Needed: a cover for the cable loop on the flat side of a robot's wrist, 60 a year, on a small tooling budget. Positions are from the wrist's bending axis, heights from the flat cheek.

- The cheek has a 60 mm radius about the axis, with tangents to a straight end 138 mm wide, 90 mm above it. Corners are 6 mm.
- Nine M3 threads in the cheek: (0, -52), (±52, 0), (±56, 38), (±59, 70) and (±32, 82) mm. Heads are 5.7 mm across.
- Foam tape lies in a groove 1.35 mm deep, 1.7 mm in from the cheek's edge, and stands proud until it is pressed flat.
- Cables loop within 42 mm of the axis and enter the cheek 67 mm above it. Their clamp stands 16.5 mm high.
- A box on the hand begins 96 mm above the axis.
- Dust, drips and knocks by hand; no arm load.

The threads are in the flat cheek itself, so the cover needs a low flange for the screws and height only over the cables. I form both in one draw of ABS sheet, 2.75 mm thick after forming.

The flange follows the cheek 0.5 mm inside its edge and ends at 89.5 mm, clear of the box. It lies on metal and presses the tape down into its groove, so the groove's depth sets the squeeze and the screws clamp something solid. Nine 3.4 mm holes are drilled in it.

The raised middle has a 46 mm radius and ends 75 mm above the axis. That leaves about 13 mm of flange round the arc, enough for the heads beside a 2 mm root fillet. It stands 20 mm high, 17.25 mm inside, which clears the clamp by 0.75 mm. Its sides lean 3° to leave the form, and its top edge has a 7 mm radius.

The part in CadQuery (millimetres):

```python
"""Wrist cover. The bending axis is y, and z is the distance above it. The flat cheek lies at y = -59, and the cover rises from it toward -y."""

import math
import cadquery as cq

CLEAR = {3: 3.4}
COVER_DRAFT = 3


def mirrored(*spots):
    return tuple(dict.fromkeys((side * x, z) for x, z in spots for side in (1, -1)))


# bracket
cheek = 60  # radius
cheek_half = 69
cheek_end = 90
cheek_corner = 6
rim = -59
# cover
cover_face = -79
cover_thick = 2.75  # drawn from 3 mm sheet
cover_corner = 7
cover_screw = 3
cover_screws = mirrored((0, -52), (52, 0), (56, 38), (59, 70), (32, 82))
CROWN, CROWN_HALF, CROWN_END, CROWN_ROOT = 46, 43, 75, 2  # the raised middle of the wrist cover: radius, half width, straight end, fillet


def across(y):
    """The plane at y, square to a pitch axis and looking toward the cover."""
    return cq.Workplane("XZ", origin=(0, y, 0))


def tombstone(radius, half, end, corner):
    """A circle whose tangents run to a straight end of twice half, at z = end."""
    angle = math.atan2(end, half) - math.acos(radius / math.hypot(half, end))
    x, z = radius * math.cos(angle), radius * math.sin(angle)
    return (
        cq.Sketch()
        .segment((x, z), (half, end))
        .segment((half, end), (-half, end))
        .segment((-half, end), (-x, z))
        .arc((-x, z), (0, -radius), (x, z))
        .assemble()
        .vertices(">Y")
        .fillet(corner)
        .reset()
    )


def cheek_outline(inset=0):
    return tombstone(cheek - inset, cheek_half - inset, cheek_end - inset, cheek_corner - inset)


def cover_form(inset):
    """A cover's drawn shape: its outside, or with an inset the room under it."""
    crown = (
        across(rim)
        .placeSketch(tombstone(CROWN - inset, CROWN_HALF - inset, CROWN_END - inset, cover_corner + 2 - inset))
        .extrude(rim - cover_face - inset, taper=COVER_DRAFT)
        .faces("<Y")
        .edges()
        .fillet(cover_corner - inset)
    )
    flange = across(rim + inset).placeSketch(cheek_outline(0.5 - inset)).extrude(cover_thick)
    root_y = rim + inset - cover_thick
    root = cq.selectors.BoxSelector(
        (-CROWN - 1, root_y - 0.1, -CROWN - 1),
        (CROWN + 1, root_y + 0.1, CROWN_END + 1),
        boundingbox=True,
    )
    return crown.union(flange).edges(root).fillet(CROWN_ROOT + inset)


screw_holes = across(rim).pushPoints(cover_screws).circle(CLEAR[cover_screw] / 2).extrude(cover_thick)

result = cover_form(0).cut(cover_form(cover_thick)).cut(screw_holes)
```
